- Needed: the backbone of a quadcopter's landing skid, which also carries a parcel. 2,000 a year, cheap.
- It lies lengthwise under a flat plate. Datum: the plate's underside at the aircraft's middle.
- The plate has 3.4 mm holes on the centre line at ±36 and ±79.5 mm, reached by a driver from above.
- Five cross ribs, 11.5 to 12.5 mm thick, stand at 0, ±48 and ±96 mm. Each has a slot 12.6 mm wide, open at the top, whose floor is 10 mm below the plate. The ribs are put in from below.
- Nothing may hang lower than 20.5 mm below the plate, where the parcel begins.
- Parcel: 0.7 kg, at 5 g a pull of 34 N, possibly all on one rib.
- It lands on damp grass.

A straight bar with slots is quickest to rout from sheet, so the keel is 12 mm plywood, 218 mm long and 20 mm deep. It reaches 7 mm past the end ribs.

Five slots, open below, cross-lap with the ribs. They are 10 mm deep and 12.6 mm wide, which admits the thickest rib; epoxy fills the play. As the slots open downward, the epoxy alone keeps the parcel from pulling a rib out: 34 N on about 340 mm² of lap is 0.1 MPa, which it bears easily. Round reliefs in the corners let square ribs seat fully and leave 9.3 mm of wood above.

The worst pull is on the rib at 0, midway between the screws at ±36 mm: 34 × 72 / 4 = 612 N·mm on 12 × 9.3² / 6 = 173 mm³, or 3.5 MPa.

Tapping screws come down through the plate into the top edge. Their 2 mm pilot holes, 16 mm deep, keep the plies from splitting and stop 4 mm short of the underside.

Damp grass swells bare edges and loosens indoor glue, so the plywood must be bonded for exterior use, and the skid varnished all over once its ribs are glued in.

CAD program (build123d, mm):

```python
"""Keel. Drawn flat, as it lies in the sheet: x along it, y upward. The origin is at half its depth, 10 mm below the plate's underside."""

import math
from build123d import *

PLY = 12
INSIDE_R, EDGE_R = 2.1, 1.5  # inside and outside corners of routed plywood
LAP_PLAY = 0.3  # in laps and butts of routed plywood
CROSS_SLOT = PLY + 2 * LAP_PLAY
KEEL_LENGTH, KEEL_DEPTH = 218, 20
KEEL_SCREWS, PILOT_D, PILOT_DEPTH = (-79.5, -36, 36, 79.5), 2, 16
RIB_PITCH = 48


def cos(angle):
    return math.cos(math.radians(angle))


def cross_lap(way):
    """The slot of a cross lap, open upward (1) or downward (-1), with reliefs in its corners."""
    half, step = CROSS_SLOT / 2, INSIDE_R * cos(45) - 0.1
    with BuildSketch() as slot:
        with Locations((0, way * KEEL_DEPTH / 2)):
            Rectangle(2 * half, KEEL_DEPTH)
        with Locations((half - step, way * step), (step - half, way * step)):
            Circle(INSIDE_R)
    return slot.sketch


def keel_outline():
    with BuildSketch() as shape:
        RectangleRounded(KEEL_LENGTH, KEEL_DEPTH, EDGE_R)
        with GridLocations(RIB_PITCH, 0, 5, 1):
            add(cross_lap(-1), mode=Mode.SUBTRACT)
    return shape.sketch


with BuildPart() as keel:
    extrude(keel_outline(), amount=PLY / 2, both=True)
    with Locations(*[Plane((at, KEEL_DEPTH / 2, 0), z_dir=(0, 1, 0)) for at in KEEL_SCREWS]):
        Hole(PILOT_D / 2, PILOT_DEPTH)

result = keel.part
```
